At the tail end of a lifting table's base, a cross member joins the two 75 mm square top rails, whose inner faces are 680 mm apart, and carries the guide that keeps the lifted bed in place. The guide's flanged housing stands on top, 105 mm from the member's middle toward the far side, with four M6 screws on a 43 mm square; its 24.7 mm post dips 7 mm below the member's top face when the bed is down, and a person leaning on the lane's end pushes the post sideways with up to 580 N, 38 mm above that face. An air distribution block hangs underneath on two M5 screws, 113 and 167 mm from the middle and 9.5 mm inward of the centre line, and four tube clips need M5 threads, two below and two on the inward side; 40 members are needed a year.

The guide decides this member. Its side load tips the housing with 580 × 38 = 22 N·m, so two of the four screws pull with about 22,000 / 43 / 2 = 256 N each. They need a proper thread in a wall that can't be reached from behind. A 6 mm wall gives M6 six full turns, so I use 75 × 75 × 6 mm S235 tube, as wide as the rails that it meets.

The top wall has a 30 mm hole under the housing. The lowered post reaches into it with 2.6 mm of room all round, enough for it to tilt a little. Without the hole, the post would strike the tube before the bed was down.

The four M6 threads lie 21.5 mm from the centre line, on the flat between the rounded corners. Six M5 threads take the air block and the clips. Sawing to 680 mm, drilling and tapping suit 40 a year. Paint follows once the base is welded.

CAD program (CadQuery, mm):

```python
"""Tail top cross."""

import cadquery as cq

PX, NX, PZ, NZ = (1, 0, 0), (-1, 0, 0), (0, 0, 1), (0, 0, -1)
SIDES = (-1, 1)  # near, far
TUBE, TUBE_R = 75, 9
TOP_WALL = 6
LEG_PITCH = 1250
BASE_W = 830
BASE_TOP = 534
BASE_UNDER = BASE_TOP - TUBE
RAIL_Z = BASE_TOP - TUBE / 2
CROSS_L = BASE_W - 2 * TUBE
TAIL_GUIDE_Y = 105
HOUSING_HOLES = 43
POST_HOLE = 30
AIR_TUBE = 8
AIR_BLOCK_FRONT = 12
END_BLOCK_SCREWS = [(-16, s * 27) for s in SIDES]
END_BLOCK_X = TUBE / 2 - AIR_BLOCK_FRONT
TAIL_BLOCK_Y = 140
CLIP_REACH = 8
TWIN_LOOP = 2 * AIR_TUBE
TUBES_Z = 484  # where they follow the top members
CLIPS = {
    **{f"tail cross {k}": (TWIN_LOOP, (-LEG_PITCH, y, BASE_UNDER), NZ, NX) for k, y in ((1, -190), (2, -10))},
    "tail raise": (AIR_TUBE, (TUBE / 2 - LEG_PITCH, -170, TUBES_Z), PX, PZ),
    "tail sink": (AIR_TUBE, (TUBE / 2 - LEG_PITCH, 55, 515), PX, (0, -1, -6)),
}


def top_tube(length):
    outside = cq.Workplane("XZ").rect(TUBE, TUBE).extrude(length / 2, both=True).edges("|Y").fillet(TUBE_R)
    bore = TUBE - 2 * TOP_WALL
    inside = cq.Workplane("XZ").rect(bore, bore).extrude(length / 2, both=True).edges("|Y").fillet(TUBE_R - TOP_WALL)
    return outside.cut(inside)


def clip_holes(body, origin, wall):
    """M5 for the clips on a piece whose origin stands there."""
    for d, foot, out, toward in CLIPS.values():
        reach = CLIP_REACH + d / 2
        seat = cq.Vector(*foot) + cq.Vector(*toward).normalized() * reach - cq.Vector(*origin)
        hole = cq.Workplane(cq.Plane(origin=seat, normal=out)).circle(5 / 2).extrude(-wall)
        body = body.cut(hole)
    return body


guide_y = TAIL_GUIDE_Y
block_y = TAIL_BLOCK_Y

cross = top_tube(CROSS_L)

guide_face = cq.Workplane("XY", origin=(0, guide_y, TUBE / 2))
cross = cross.cut(guide_face.circle(POST_HOLE / 2).extrude(-TOP_WALL))
cross = cross.cut(
    guide_face.rect(HOUSING_HOLES, HOUSING_HOLES, forConstruction=True)
    .vertices()
    .circle(6 / 2)
    .extrude(-TOP_WALL)
)

cross = cross.cut(
    cq.Workplane("XY", origin=(END_BLOCK_X, block_y, -TUBE / 2))
    .pushPoints(END_BLOCK_SCREWS)
    .circle(5 / 2)
    .extrude(TOP_WALL)
)

cross = clip_holes(cross, (-LEG_PITCH, 0, RAIL_Z), TOP_WALL)

result = cross
```
